Moves a spinning pinion sideways along its shaft in a garden tiller's gearbox. Datums: the rail's axis, and the pinion's middle plane. Up is square to the gearbox's top, which rises 23° toward the pinion.

- Slides on a fixed 13.94 mm rail with grooves for a sprung 6.5 mm ball. The ball acts from below, 13.4 mm left of the middle plane, and is fitted from below.
- Pinion: 22 mm wide, 40 mm over the teeth, about 1,040 rpm. Its axis is 58 mm to one side of the rail and 14.2 mm lower. Its shaft is 19.6 mm over the corners.
- Pushed by an arm with a 6.2 mm slot, 23.6 to 27.6 mm above the rail's axis, crossing 2.1 mm right of the middle plane. Push: about 200 N.
- Case walls must end the travel: the left one 23.4 mm from the middle plane at one extreme, the right one 15.2 mm at the other.
- At the right extreme the fork passes over a turning idler gear, 55 mm over the teeth. Its axis is 34.2 mm from the rail's toward the pinion, and 49.4 mm lower.
- Grease; 6,000 a year.

Two cheeks straddle the pinion, 22.4 mm apart for 0.4 mm of play. Each is 4 mm thick. With 200 N at its far end, 26 mm from the root, a cheek sees about 70 MPa. An open notch of 10.4 mm radius goes over the turning shaft. The rail is round and the arm's slot runs across it, so the fork can turn: it drops 0.6 mm and rides on the shaft's corners with about 1 N of its weight, in grease. A jolt can't lift it far: the notch reaches 5 mm below the shaft's axis, and its lip on the rail's side meets the shaft after about 3° at most. The foot slants to pass the idler gear by 2.5 mm, and at 3° it still clears it by 1 mm.

The body is 38.6 mm long on the rail, exactly 23.4 + 15.2 mm, so its end faces meet the case walls at both extremes. That length also keeps it from tilting under an offset push.

On top, a 5.97 mm hole takes a pressed 6 mm pin for the arm's slot. From below, a 6.8 mm bore leads ball and spring to the rail, and its outer 15 mm is tapped M8 for a set screw.

The outline is irregular but has only two levels along the rail, which suits sintered steel. The gap between the cheeks lies across the pressing direction, so it is milled. The holes are drilled in a jig.

The part in CadQuery (millimetres):

```python
"""Shift fork. Two cheeks straddle the pinion.

x runs from the rail's axis toward the pinion, y down, and z to the right from the body's left end, which is 23.4 mm left of the pinion's middle plane.
"""

import cadquery as cq
from math import atan2, cos, degrees, dist, pi, radians, sin, sqrt


def polar(p, r, angle):
    return p[0] + r * cos(radians(angle)), p[1] + r * sin(radians(angle))


def heading(p, q):
    return degrees(atan2(q[1] - p[1], q[0] - p[0]))


def offset_from(p, angle, along, across):
    return polar(polar(p, along, angle), across, angle + 90)


def chain_centres(pitch, small, large):
    free = LINKS - (small + large) / 2
    return pitch / 4 * (free + sqrt(free**2 - 2 * ((large - small) / pi) ** 2)) - CHAIN_SLACK


O = (0, 0)
MODULE = 2.5
PINION_Z, GEAR_Z = 14, 48
MESH = MODULE * (PINION_Z + GEAR_Z) / 2
LINKS = 50
CHAIN_SLACK = 0.5
TINE_CHAIN = dict(pitch=15.875, small=10, large=15)  # ANSI 50
TINES = (381, 152)
FIRST = polar(TINES, chain_centres(**TINE_CHAIN), 155.3)
INPUT = polar(FIRST, MESH, 153)
PINION_W = 22
SHIFTS = (-28.4, -14.2, 0, 23.5, 35)  # the pinion's way to the left: cultivate, forward, till, neutral, reverse
HEAD_Y = 51
PEAK = (200, 461)
SLOPE = 23
INPUT_U = dist(PEAK, INPUT) * cos(radians(heading(PEAK, INPUT) - SLOPE))
SHIFT_ARM = 64
RAIL_DEPTH = 62
FORK_TOP = 22.5
SPINDLE = offset_from(PEAK, SLOPE, INPUT_U + 6, 0)
RAIL = offset_from(SPINDLE, SLOPE, -SHIFT_ARM, -RAIL_DEPTH)
RAIL_D = 14
FORK_L = 2 * HEAD_Y - SHIFTS[-1] + SHIFTS[0]
FORK_PIN_Z, DETENT_Z, FORK_FOOT, CHEEK_T, FORK_GAP = 25.5, 10, 37, 4, PINION_W + 0.4  # the detent's bore is filled from below
FORK_REACH = polar(O, dist(RAIL, INPUT), SLOPE - heading(RAIL, INPUT))
FORK_THROAT = FORK_REACH[0] - MODULE * (PINION_Z / 2 + 1) - 2

(x, y), across = FORK_REACH, FORK_GAP + 2 * CHEEK_T

block = (
    cq.Workplane("XY")
    .polyline([(-11, -FORK_TOP), (11, -FORK_TOP), (11, y + 5), (7.5, FORK_FOOT), (-11, FORK_FOOT)])
    .close()
    .extrude(FORK_L)
    .edges("|Z and (<X or <Y)")
    .fillet(4)
    .edges(cq.selectors.NearestToPointSelector((7.5, FORK_FOOT, FORK_L / 2)))
    .fillet(3)
)

blade = (
    cq.Workplane("XY", origin=(0, 0, FORK_L - across))
    .polyline([(10, -12), (x + 4, y - 21), (x + 4, y + 5), (10, y + 5)])
    .close()
    .extrude(across)
    .edges(cq.selectors.NearestToPointSelector((x + 4, y - 21, FORK_L - across / 2)))
    .fillet(3)
    .cut(cq.Workplane("XY").center(x, y).circle(20.8 / 2).extrude(FORK_L))
)

throat = (
    cq.Workplane("XY")
    .box(40, 60, FORK_GAP, centered=(False, True, False))
    .translate((FORK_THROAT, y, FORK_L - CHEEK_T - FORK_GAP))
)

fork = (
    block.union(blade)
    .faces(">Z")
    .workplane(origin=(0, 0, 0))
    .hole(RAIL_D)
    .cut(throat)
    .copyWorkplane(cq.Workplane("XZ", origin=(0, -FORK_TOP, FORK_PIN_Z)))
    .hole(2 * 2.985, 12)
    .copyWorkplane(cq.Workplane("ZX", origin=(0, FORK_FOOT, DETENT_Z)))
    .cboreHole(2 * 3.4, 2 * 4, 15, FORK_FOOT)
)

result = fork
```
